- Ends a telescopic tube and carries a tilting camera head on a friction hinge.
- Datum: centre of the tube's end, z up, y to the back.
- Tube: 8.6 mm outside, 6.9 mm bore; a bead inside the front, 3 mm wide, reaches y = −2.85. Cross holes of 1.5 mm along x at z = −5.
- Hinge: M3 screw along x at z = 6.3. Two nylon cheeks, 5.4 mm apart when free, are squeezed together with 670 N.
- The slot between the cheeks reaches 5.3 mm behind the pivot and 7 mm above it.
- The cheeks have flats 4.75 mm from the pivot, which must find a stop at 0° and at 90° forward; the corner between is round.
- Holds 0.55 N m; slips at 1.25 N m.
- A 1.5 mm cable leaves the tube and must follow the swing.
- 60,000 a year, in plain view.

The shape is small, crowded and highly loaded, which suits zinc die casting. Cast faces have draft and would rub on one edge only, so the tongue is cast about 0.3 mm oversize a side and milled parallel to 5.3 mm.

A plug 9 mm long goes into the tube, bonded and cross-pinned. Its front is notched to clear the bead. At the tube's end it is weakest: 1.25 N m on about 19 mm³ is some 65 MPa, which zinc carries easily.

The flange, 12.4 mm across, covers the tube's edge. Its top lies at z = 1.5, just under the cheeks' flats, so it forms both stops. The cable runs in a groove up the back and round the pivot. The groove leaves a core 5.3 mm across round the 3.1 mm screw hole, and doesn't break the friction faces.

CAD program (CadQuery, mm):

```python
"""Rod tip."""

import cadquery as cq

TUBE_D = (15.8, 13.4, 11, 8.6)
TUBE_WALL = 0.85
NECK_Z = 6.3
NECK_R = 4.75
TONGUE_W = 5.3
TIP_D = 12.4
TIP_PIN_Z = -5
TIP_PIN_D = 1.5


def bore_radius(k):
    return TUBE_D[k] / 2 - TUBE_WALL


def tip_seat_draft(plug):
    wedge = (
        cq.Workplane("YZ")
        .polyline([(0, 0), (7, 0.08), (7, -1), (-7, -1), (-7, 0.08)])
        .close()
        .extrude(7, both=True)
    )
    return wedge.cut(cq.Workplane("XY", origin=(0, 0, -2)).circle(plug).extrude(3))


TIP_FLANGE = NECK_Z - NECK_R - 0.05


def cable_groove():
    """The cable's way up the back of the rod tip and round the pivot."""
    groove = (
        cq.Workplane("XY", origin=(0, 0, -10))
        .polyline([(-0.85, 0), (-1.1, -7), (1.1, -7), (0.85, 0), (1.1, 7), (-1.1, 7)])
        .close()
        .extrude(22)
    )
    core = (
        cq.Workplane("YZ")
        .polyline([(-8, -11), (1.4, -11), (1.4, -1), (2.6, NECK_Z - 1.5), (2.6, NECK_Z), (-2.6, NECK_Z), (-2.6, NECK_Z - 4.7), (-8, NECK_Z - 4.8)])
        .close()
        .extrude(2, both=True)
    )
    pivot = cq.Workplane("YZ").center(0, NECK_Z).circle(5.3 / 2).extrude(2, both=True)
    return groove.cut(core).cut(pivot)


plug, flange = bore_radius(3) - 0.11, TIP_FLANGE

tip = (
    cq.Workplane("XZ")
    .polyline([(0, -9), (plug - 0.4, -8.9), (plug, -8.5), (plug, 0), (TIP_D / 2 - 0.4, 0), (TIP_D / 2, 0.4), (TIP_D / 2, flange), (0, flange)])
    .close()
    .revolve(360, (0, 0, 0), (0, 1, 0))
)

# draft on the flange
tip = tip.cut(
    cq.Workplane("YZ")
    .polyline([(0, flange), (-7, flange - 0.08), (-7, flange + 1), (7, flange + 1), (7, flange - 0.08)])
    .close()
    .extrude(7, both=True)
)
tip = tip.cut(tip_seat_draft(plug))

tongue = (
    cq.Workplane("YZ")
    .center(0, NECK_Z)
    .circle(NECK_R)
    .extrude(3, both=True)
    .union(
        cq.Workplane("YZ")
        .center(0, (NECK_Z + flange) / 2 - 0.1)
        .rect(7.6, NECK_Z - flange + 0.2)
        .extrude(3, both=True)
    )
)
tip = tip.union(tongue)

# clears the tube's bead
tip = tip.cut(
    cq.Workplane("XY", origin=(0, 0, -10))
    .polyline([(-1.9, -5), (1.9, -5), (1.5, -2.5), (-1.5, -2.5)])
    .close()
    .extrude(10)
)
tip = tip.cut(cable_groove())

# the friction faces
for s in (-1, 1):
    tip = tip.cut(
        cq.Workplane("XY", origin=(s * (TONGUE_W / 2 + 5) / 2, 0, flange))
        .rect(5 - TONGUE_W / 2, 12)
        .extrude(12 - flange)
    )

tip = tip.cut(cq.Workplane("YZ").center(0, NECK_Z).circle(3.1 / 2).extrude(5, both=True))
tip = tip.cut(cq.Workplane("YZ").center(0, TIP_PIN_Z).circle(TIP_PIN_D / 2).extrude(5, both=True))

result = tip
```
